This plate joins guides, motor and table in a linear stage's carriage. Datum: centre of its underside, x along the travel.

Below: four guide blocks, 61.4 x 34, at x ±50, y ±47, with M4 threads on 26 x 26 and grease ports at x ±24; the +y pair sets the direction. A motor core, 161 x 40, has M4 threads at x ±50, y 0 and ±15; its resin stays 5.6 down. An encoder hanger has M3 threads at x -13.5 and -2.5, y 40.5.

Above: a table neck, 90 x 63, hollow to 17 high over x ±18.5, y -3.5 to 28.5, with 5.5 holes at x ±38.5, y ±23, 4 mm pin holes at x ±38.5, y 0, and a grease outlet at x -2, y -27. Leads rise near x 3 to 14, y 22 to 28.

Buffers meet the ends at x ±83 with 7,700 N. Magnets pull down 2,000 N across a 0.6 clear gap. Side walls stand at y ±67.5 and lean in at 45 degrees from 9.5 above the datum. The motor's earth ends here, in the neck's hollow. 600 a year.

The magnets' pull sets the thickness. Over the 94 mm between the guides, 10 mm of 6061-T6 sags 2,000 × 94³ / (48 × 69,000 × 13,800) = 0.04 mm, little of the 0.6 gap. The plate is 166 long to meet the buffers and 130 wide, 2.5 clear of each upright wall and 1.4 at its top edges, where the walls lean in.

It is milled from bar, with the seats of blocks and core cut in one clamping. A ridge 3 high lies along y = 30, and the +y blocks bear on it. The other pair has no ridge, so that its rail can follow.

Grease enters at the top and leaves over each block. Between them run four gun-drilled galleries, 3.3 across at mid-thickness, with M4 threads for plugs. The one along the travel passes midway between two rows of core screws. O-ring recesses seal every joint. A window, 18 x 36, lets the leads up. The plate stays bare, because it carries the earth.

The model, in CadQuery:

```python
"""Coil plate."""

import cadquery as cq

UP = (0, 0, 1)
DOWN = (0, 0, -1)
LEFT = (-1, 0, 0)
FRONT = (0, -1, 0)
BOTH = (-1, 1)
PITCH = {2: 0.4, 3: 0.5, 4: 0.7, 5: 0.8, 6: 1}


class Holes:
    """Like holes in a face that looks toward `out`."""

    def __init__(self, at, out, d, depth, kind="drill", blind=False, head=(), drilled=0):
        self.at = at
        self.out = out
        self.d = d
        self.depth = depth
        self.kind = kind  # or tap, ream
        self.blind = blind
        self.head = head  # counterbore: diameter, depth
        self.drilled = drilled  # depth, where the core hole goes on as a passage

    @property
    def pilot(self):
        """Diameter and depth as drilled."""
        under = {"drill": 0, "ream": 0.2, "tap": PITCH.get(self.d)}[self.kind]
        return round(self.d - under, 2), self.drilled or self.depth + self.blind * under * (5 if self.kind == "ream" else 3)


def grid(xs, ys, zs):
    return [(x, y, z) for x in xs for y in ys for z in zs]


def row(count, pitch):
    return [(i - (count - 1) / 2) * pitch for i in range(count)]


STROKE, OVERRUN = 850, 10
LENGTH = STROKE + 236
END_T = 3
END = LENGTH / 2 - END_T
REACH = STROKE / 2 + OVERRUN
DATUM_H = 3
STOP_T = 12
BUFFER_L = 15
BUFFER_SUNK = 5
RAIL_Y = 47
BLOCK_X = 50
BLOCK_W = 34
BLOCK_GRID = row(2, 26)
BAR_XS = row(2, 100)
BAR_YS = row(3, 15)
SCALE_Y = 60.5
HEAD_W = 10
HANGER_X = -8
HANGER_W = 20
HANGER_H = 10
HANGER_XS = row(2, 11)
HANGER_Y = SCALE_Y - (HEAD_W + HANGER_W) / 2
HANGER_TOP_HOLES = Holes(grid(HANGER_XS, [-5], [HANGER_H]), UP, 3, HANGER_H, "tap")
PLATE_L, PLATE_W, PLATE_T, PLATE_R = 2 * (END - STOP_T + BUFFER_SUNK - BUFFER_L - REACH), 130, 10, 3  # coil plate
RIDGE_Y, RIDGE_L, RIDGE_W = RAIL_Y - BLOCK_W / 2, 154, 3  # the blocks of the datum rail bear on this shoulder
NIPPLE_X = -2
APRON_H = 11
WELL_R = 4.2
GREASE_X, GREASE_Y = 24, 27
TABLE_HOLES = Holes(grid(row(2, 77), row(2, 46), [APRON_H]), UP, 5.5, APRON_H, head=(10, 5.2))
TABLE_DOWELS = Holes([(x, 0, 0) for x, y, _ in TABLE_HOLES.at if y > 0], DOWN, 4, 7, "ream", True)
BLOCK_XS, BLOCK_YS = ([s * middle + at for s in BOTH for at in BLOCK_GRID] for middle in (BLOCK_X, RAIL_Y))
PLATE_BLOCK_HOLES = Holes(grid(BLOCK_XS, BLOCK_YS, [PLATE_T]), UP, 4.5, PLATE_T, head=(8, 4.2))
PLATE_CORE_HOLES = Holes(grid(BAR_XS, BAR_YS, [PLATE_T]), UP, 4.5, PLATE_T, head=(8, 5))
PLATE_TABLE_HOLES = Holes([(x, y, PLATE_T) for x, y, _ in TABLE_HOLES.at], UP, 5, PLATE_T, "tap")
PLATE_DOWELS = Holes([(x, y, PLATE_T) for x, y, _ in TABLE_DOWELS.at], UP, 4, 6.5, "ream", True)
PLATE_HANGER_HOLES = Holes([(HANGER_X + x, HANGER_Y + y, PLATE_T) for x, y, _ in HANGER_TOP_HOLES.at], UP, 3.4, PLATE_T, head=(6, 3.5))
PLATE_EARTH_HOLE = Holes([(-13, 23, PLATE_T)], UP, 4, PLATE_T, "tap")
ORING_CORD = 1.5
ORING_SEAT = (6, 0.8 * ORING_CORD)
PLATE_GREASE_INLET = Holes([(NIPPLE_X, -GREASE_Y, PLATE_T)], UP, 2.5, PLATE_T / 2, blind=True, head=ORING_SEAT)
PLATE_GREASE_OUTLETS = Holes(grid((-GREASE_X, GREASE_X), (-RAIL_Y, RAIL_Y), [0]), DOWN, 2.5, PLATE_T / 2, blind=True, head=ORING_SEAT)
TRUNK_Y = BAR_YS[0] / 2  # drilled and plugged grease galleries: a feed, two branches and the trunk between them
GALLERIES = [Holes(grid(xs, [y], [PLATE_T / 2]), out, 4, 6.5, "tap", True, drilled=length + 2) for xs, y, out, length in (
    ([NIPPLE_X], -PLATE_W / 2, FRONT, PLATE_W / 2 + TRUNK_Y),
    ((-GREASE_X, GREASE_X), -PLATE_W / 2, FRONT, PLATE_W / 2 + RAIL_Y),
    ([-PLATE_L / 2], TRUNK_Y, LEFT, PLATE_L / 2 + GREASE_X))]
PASS_X, PASS_Y, PASS_L, PASS_W = 9, 21, 18, 36  # window for the leads


def drill(body, *patterns):
    for holes in patterns:
        face = cq.Workplane(cq.Plane(origin=holes.at[0], normal=holes.out))
        spots = [face.plane.toLocalCoords(cq.Vector(*p)).toTuple() for p in holes.at]
        for d, depth in filter(None, [(holes.d, holes.depth), holes.blind and holes.pilot, holes.head]):
            body = body.cut(face.pushPoints(spots).circle(d / 2).extrude(-depth))
    return body


plate = cq.Workplane("XY").rect(PLATE_L, PLATE_W).extrude(PLATE_T).edges("|Z").fillet(PLATE_R)
ridge = cq.Workplane("XY").center(0, RIDGE_Y - RIDGE_W / 2).rect(RIDGE_L, RIDGE_W).extrude(-DATUM_H)
window = (
    cq.Workplane("XY")
    .center(PASS_X, PASS_Y)
    .rect(PASS_L, PASS_W)
    .extrude(PLATE_T, both=True)
    .edges("|Z")
    .fillet(WELL_R)
)
plate = plate.union(ridge).cut(window)
plate = drill(plate, PLATE_BLOCK_HOLES, PLATE_CORE_HOLES, PLATE_TABLE_HOLES, PLATE_DOWELS, PLATE_HANGER_HOLES, PLATE_EARTH_HOLE)
plate = drill(plate, PLATE_GREASE_INLET, PLATE_GREASE_OUTLETS, *GALLERIES)

result = plate
```
